A quadcopter's camera hangs from four rubber dampers. This part joins them to the belly, and should slide on from the front and click without tools. Datum: the middle of the damper pattern, at the level where the dampers' lips touch from below.

- Dampers: on a 38 x 30 mm grid (across x along), with 6 mm necks in a groove 1.2 mm high. Their balls are 11.6 mm wide.
- The plate under the dampers has ribs up to z = -4.8 mm.
- Belly: flat at z = 3.8 mm.
- Rails: two, 16 mm long, centred; webs at x = ±7.6 mm, with lips reaching in to ±5.6 mm between z = 1.4 and 2.3 mm.
- A stop closes their rear end. Across the front is a catch bar, 5.4 mm wide, rear face 8 mm ahead of centre, lower edge at z = 1.4 mm.
- Hung mass 14 g; in a tumble, 20 times its weight.
- 100,000 a year, visible from below.

The dampers' groove fixes the thickness at 1.2 mm. A flat ABS plate that thin would flex between four corners, so ribs 3.2 mm deep frame its underside; they stay 1.6 mm above the ribs of the plate below. The edges are scooped out between the damper rings to save mass.

Two wings stand up from the plate and hook over the rails' lips, with 0.2 mm free under the belly. The core reaches up through two windows to form their undersides.

The latch is a tongue in the middle, 5.4 mm wide, 2.1 mm thick and 20 mm long. Its barb rises 0.8 mm and snaps up behind the catch bar, with 0.6 mm of overlap. Pulling the tip down frees it. An eager thumb could break the tongue, so a bar under it stops it after 1.3 mm. The strain at the root is then about 1.5 x 2.1 x 1.8 / 20² = 1.4 %, which ABS stands for occasional use. A slide from the front forms the gap above the bar.

The part in build123d (millimetres):

```python
"""Upper plate."""

from build123d import *

WALL = 0.9
DRAFT = 1
PLAY = 0.1  # a side, between pieces that locate each other
BELLY = -15.5
DAMPER_GRID = (38, 30)
DAMPER_NECK = 6
PLATE_T = 1.2
UPPER_PLATE_Z = -19.3
RING_D = 11.6
SIDE_SCOOP = 4
PLATE_RIB, PLATE_RIB_H, WING_T = (21, 22.6), 3.2, 1.6
RAIL_L, RAIL_X, RAIL_LIP, RAIL_Z = 16, 7.6, 2, -17.9
LATCH_W, LATCH_T, LATCH_ROOT, LATCH_TIP, LATCH_BARB, LATCH_STROKE = 5.4, 2.1, 5, -15, 0.8, 1.3
LATCH_GAP = 0.3


def prism(outline, z0, z1, draft=DRAFT):
    """The flat outline raised or sunk from z0 to z1, narrowing by the draft."""
    with BuildPart() as part:
        with BuildSketch(Plane.XY.offset(z0)):
            add(outline)
        extrude(amount=z1 - z0, taper=draft)
    return part.part


def box(x0, x1, y0, y1, z0, z1):
    return Solid.make_box(abs(x1 - x0), abs(y1 - y0), abs(z1 - z0), Plane((min(x0, x1), min(y0, y1), min(z0, z1))))


def pad(size_x, size_y, z0, z1, draft=DRAFT, corner=0):
    with BuildSketch() as outline:
        RectangleRounded(size_x, size_y, corner) if corner else Rectangle(size_x, size_y)
    return prism(outline.sketch, z0, z1, draft)


def plate_outline(scoop):
    grid_x, grid_y = DAMPER_GRID
    with BuildSketch() as outline:
        Rectangle(grid_x, grid_y)
        with GridLocations(0, grid_y, 1, 2):
            Ellipse((grid_x - RING_D) / 2 + 0.3, scoop, mode=Mode.SUBTRACT)
        with GridLocations(grid_x, 0, 2, 1):
            Ellipse(SIDE_SCOOP, (grid_y - RING_D) / 2 + 0.3, mode=Mode.SUBTRACT)
        with GridLocations(grid_x, grid_y, 2, 2):
            Circle(RING_D / 2)
            Circle(DAMPER_NECK / 2, mode=Mode.SUBTRACT)
    return outline.sketch


WING_Z = RAIL_Z + WALL - UPPER_PLATE_Z
WING_ROOT = RAIL_X - RAIL_LIP - 2 * PLAY


def wing_windows():
    return [box(side * WING_ROOT, side * (RAIL_X - 2 * PLAY), -RAIL_L / 2, RAIL_L / 2, 0, WING_Z) for side in (1, -1)]


wing_back, wing_tip, wing_top = WING_ROOT - WING_T, RAIL_X - 2 * PLAY, BELLY - 2 * PLAY - UPPER_PLATE_Z
(frame_x, frame_y), inner_x = PLATE_RIB, wing_back + WING_ROOT
with BuildPart() as plate:
    with BuildSketch():
        add(plate_outline(3))
        with Locations((0, LATCH_ROOT)):
            Rectangle(LATCH_W + 2, LATCH_ROOT - LATCH_TIP + 1, align=(Align.CENTER, Align.MAX), mode=Mode.SUBTRACT)
            Rectangle(LATCH_W, LATCH_ROOT - LATCH_TIP, align=(Align.CENTER, Align.MAX))  # sprung tongue
    extrude(amount=PLATE_T)
    add(box(-LATCH_W / 2, LATCH_W / 2, LATCH_TIP, (frame_y - PLATE_T) / 2, 0, PLATE_T - LATCH_T))  # its keel, rooted in the cross rib
    with Locations((0, (PLATE_T - frame_y) / 2)):
        add(pad(inner_x, PLATE_T, PLATE_T - LATCH_T - LATCH_STROKE, -PLATE_RIB_H))  # bar that stops it before it yields
    with BuildSketch(Plane.XZ):
        Polygon((wing_back, PLATE_T), (WING_ROOT, PLATE_T), (WING_ROOT, WING_Z), (wing_tip, WING_Z), (wing_tip, wing_top),
                (wing_back + 0.2, wing_top), align=None)
        mirror(about=Plane.YZ)
    extrude(amount=RAIL_L / 2, both=True)
    with BuildSketch(Plane.YZ):
        with Locations((LATCH_GAP - RAIL_L / 2, PLATE_T)):
            Polygon((0, 0), (2.5, 0), (0.5, LATCH_BARB), (0, LATCH_BARB), align=None)  # lets go when the tongue's tip is pulled down
    extrude(amount=LATCH_W / 2, both=True)
    add(wing_windows(), mode=Mode.SUBTRACT)
    with Locations((0, (frame_y - PLATE_T) / 2)):
        add(pad(frame_x, PLATE_T, 0, -PLATE_RIB_H))  # cross rib
    with Locations(*[(side * (frame_x + inner_x) / 4, (PLATE_T - frame_y) / 2) for side in (1, -1)]):
        add(pad((frame_x - inner_x) / 2, PLATE_T, 0, -PLATE_RIB_H))  # the same in front, open for the tongue
    for span in (frame_x - PLATE_T, inner_x):  # ribs outside the windows and under the wings
        with GridLocations(span, 0, 2, 1):
            add(pad(PLATE_T, frame_y, 0, -PLATE_RIB_H))

result = plate.part
```
